Inside a toy grabber's head, one part turns a rod's pull into the pull of two links. Origin: the links' 3 mm rivet; x toward the handle, z from the mid-plane.

- Links: both 1.5 mm thick, face to face at z = 0, eye radius 3.1 mm. They point forward at ±64.5° (open) to ±33° (shut).
- Rod: 2 mm, at y = 4.5, z = 0. Its 4.4 mm head, 1.5 mm long, pulls at x = 7.5 with 150 N.
- Spring: 6.5 mm across, on the rod, from x = 9.7 to a fixed seat at x = 35.7; 4.5 to 11 N.
- Head: side guides 20 mm apart; faces at z = −3.7 and 5.2, which are ribs beyond y = ±7 and a rail at y = 4 to 5. The rivet's ends, up to 6 mm across and 1.2 mm high, pass between them.
- Jaws: a boss of 8.8 mm diameter at x = −8.1. Ahead of x = 4.8, stay within 16 mm width and z = ±5.

Travel is 12.5 mm, plus 2 mm spare. One jammed jaw pushes it sideways with 300 N. At assembly it must hook onto the finished rod. 200,000 a year.

It slides in a plastic head without grease, so acetal suits it, and the shape calls for moulding.

The front is a fork with a 3.5 mm slot. Its two 1.75 mm cheeks hold the rivet at both ends, with both links between them. The slot lies across the mould's opening, so it costs one slide. The ends of its side walls stop the links at the open jaws' angle, which helps when they are put over their pins.

The rod's head drops into a pocket that is open toward −z, with a 2.2 mm slot for the shank. About 8.5 mm² bears the pull: 150 / 8.5 = 18 MPa.

Two runners, 19.6 mm apart outside, guide it with 0.2 mm clearance on each side. A roof up to z = 5 ties them together against the side push and covers the spring's channel.

The part ends at x = 21. After 14.5 mm of travel that is still 0.2 mm short of the spring's seat.

The part in build123d (millimetres):

```python
"""Slider."""

from functools import cache
from math import atan2, cos, degrees, radians, sin, sqrt, tan
from build123d import *

DRAFT = 1.5
RIB_DRAFT = 0.5
RUN, FLOAT = 0.2, 0.3  # play of guided and of free moulded faces
BREAK = 0.5  # radius of a broken edge
RIVET_HOLE = 3.2
CRANK_R = 12
CRANK_ANGLE = 78
LINK_LONG = 13
LINK_THICK = 1.5
LINK_GAP = 0.1
LINK_FLOAT = 0.2
SMALL_EYE = 3.1
WAIST = 2.2
FORK_NOSE, FORK_HALF_WIDE, FORK_CORNER = (-3.2, 1.5, 3), 7.5, -1.6
SLIDER_FRONT, SLIDER_SEAT, SLIDER_END = 4.8, 9.7, 21
SLIDER_HALF_WIDE, SLIDER_HALF_HIGH, SLIDER_WALL = 9.8, 3.5, 1.5
SLIDER_CATCH = 7.5  # the rod's front head bears here
ROD_Y = 4.5
ROD_GROOVE = 2.2
ROD_POCKET_WIDE, ROD_POCKET_LONG = 4.9, 1.9
SPRING_D = 6.5
CRANK = (CRANK_R * cos(radians(CRANK_ANGLE)), CRANK_R * sin(radians(CRANK_ANGLE)))
SLIDER_X = CRANK[0] + sqrt(LINK_LONG**2 - CRANK[1] ** 2)
LINK_ANGLE = degrees(atan2(CRANK[1], CRANK[0] - SLIDER_X))
SLIDER_TOP = SLIDER_HALF_HIGH + SLIDER_WALL
LINK_Z = LINK_GAP / 2
FORK_HALF_HIGH = LINK_Z + LINK_THICK + LINK_FLOAT


def outline(corners):
    """A polygon through corners (x, y, radius)."""
    with BuildSketch() as sketch:
        area = sum(a[0] * b[1] - b[0] * a[1] for a, b in zip(corners, corners[1:] + corners[:1]))
        Polygon(*[c[:2] for c in (corners if area > 0 else corners[::-1])], align=None)
        for x, y, radius in corners:
            if radius:
                fillet(sketch.vertices().sort_by_distance((x, y, 0))[0], radius)
    return sketch.sketch


def both_sides(half):
    """The outline that is symmetric about x, from its corners on one side."""
    return outline(half + [(x, -y, r) for x, y, r in half[::-1] if y])


def strip(x0, x1, y0, y1):
    return outline([(x0, y0, 0), (x1, y0, 0), (x1, y1, 0), (x0, y1, 0)])


def drafted(sketch, z0, z1, angle=DRAFT, edge=0):
    """A prism on the sketch at z0 that narrows by the angle toward z1, where its edge is rounded."""
    way = 1 if z1 > z0 else -1
    with BuildPart() as prism:
        extrude(sketch.moved(Pos(Z=z0)), amount=abs(z1 - z0), dir=(0, 0, way))
        draft([f for f in prism.faces() if abs(f.normal_at().Z) < 0.5], Plane((0, 0, z0), z_dir=(0, 0, way)), angle)
        if edge:
            fillet(prism.edges().group_by(Axis.Z)[-1 if way > 0 else 0], edge)
    return prism.part


def rib(sketch, tip, root):
    """A prism that widens from its tip toward its root. Here it cuts channels and pockets, whose open side is the root."""
    return drafted(sketch, tip, root, -RIB_DRAFT)


def lean(height):
    return abs(height) * tan(radians(RIB_DRAFT))


@cache
def slider_body():
    """A block whose roof ties its runners together, so that they bear the side push of a single link."""
    end = (SLIDER_END, SLIDER_HALF_WIDE, BREAK)
    plan = both_sides([FORK_NOSE, (FORK_CORNER, FORK_HALF_WIDE, BREAK), (SLIDER_FRONT, FORK_HALF_WIDE, 0), (SLIDER_FRONT, SLIDER_HALF_WIDE, BREAK), end])
    with BuildPart() as body:
        add([drafted(plan, 0, way * SLIDER_HALF_HIGH, RIB_DRAFT) for way in (1, -1)])
        add(drafted(both_sides([(SLIDER_SEAT - SLIDER_WALL, SLIDER_HALF_WIDE, 0), end]), 0, SLIDER_TOP, RIB_DRAFT))
    return body.part


def fork_slot(long):
    """The links' room between the fork's cheeks. The ends of its side walls stop the links where the open jaws' pins find them."""
    floor, inner, slope = SMALL_EYE + FLOAT, FORK_HALF_WIDE - SLIDER_WALL, radians(LINK_ANGLE)
    stop = [((WAIST + LINK_GAP) / sin(slope) + y / tan(slope), y, 0) for y in (inner + lean(floor), SLIDER_HALF_WIDE)]
    with BuildPart() as slot:
        extrude(both_sides([(floor, inner, BREAK), *stop, (-long, SLIDER_HALF_WIDE + lean(long), 0)]), amount=SLIDER_HALF_HIGH, both=True)
        with BuildSketch(Plane.XZ):
            add(both_sides([(floor, FORK_HALF_HIGH, 0), (-long, FORK_HALF_HIGH + lean(long + floor), 0)]))
        extrude(amount=2 * SLIDER_HALF_WIDE, both=True, mode=Mode.INTERSECT)
    return slot.part


def rod_pocket():
    """A pocket for the rod's front head and a slot for its shank, open toward -z. Held higher, the slider lets the head in through a scoop."""
    head, shank = ROD_POCKET_WIDE / 2, ROD_GROOVE / 2
    with BuildPart() as pocket:
        with BuildSketch(Plane.YZ.offset(SLIDER_CATCH - BREAK)):
            with Locations((ROD_Y, -SLIDER_HALF_HIGH)):
                SlotCenterPoint((0, 0), (0, SLIDER_HALF_HIGH), 2 * shank)
                Circle(head - RUN / 2)
        extrude(amount=SLIDER_SEAT - SLIDER_CATCH + 2 * BREAK)
        add(rib(strip(SLIDER_CATCH - ROD_POCKET_LONG, SLIDER_CATCH, ROD_Y - head, ROD_Y + head), head, -SLIDER_HALF_HIGH))
    return pocket.part


inner, beside = SLIDER_HALF_WIDE - SLIDER_WALL, ROD_Y - SPRING_D / 2 - FLOAT
with BuildPart() as slider:
    add(slider_body())
    add(fork_slot(SLIDER_HALF_WIDE), mode=Mode.SUBTRACT)
    Hole(RIVET_HOLE / 2)
    # The spring lies in the first of two channels
    add([rib(strip(SLIDER_SEAT, SLIDER_END + 1, *sides), SLIDER_HALF_HIGH, -SLIDER_HALF_HIGH) for sides in ((beside, inner), (-inner, beside - SLIDER_WALL))], mode=Mode.SUBTRACT)
    add(rod_pocket(), mode=Mode.SUBTRACT)
    coring = strip(SLIDER_CATCH - ROD_POCKET_LONG, SLIDER_SEAT - SLIDER_WALL, -inner + BREAK, ROD_Y - ROD_POCKET_WIDE / 2 - SLIDER_WALL)
    add(rib(coring, SLIDER_HALF_HIGH - SLIDER_WALL, -SLIDER_HALF_HIGH), mode=Mode.SUBTRACT)

result = slider.part
```
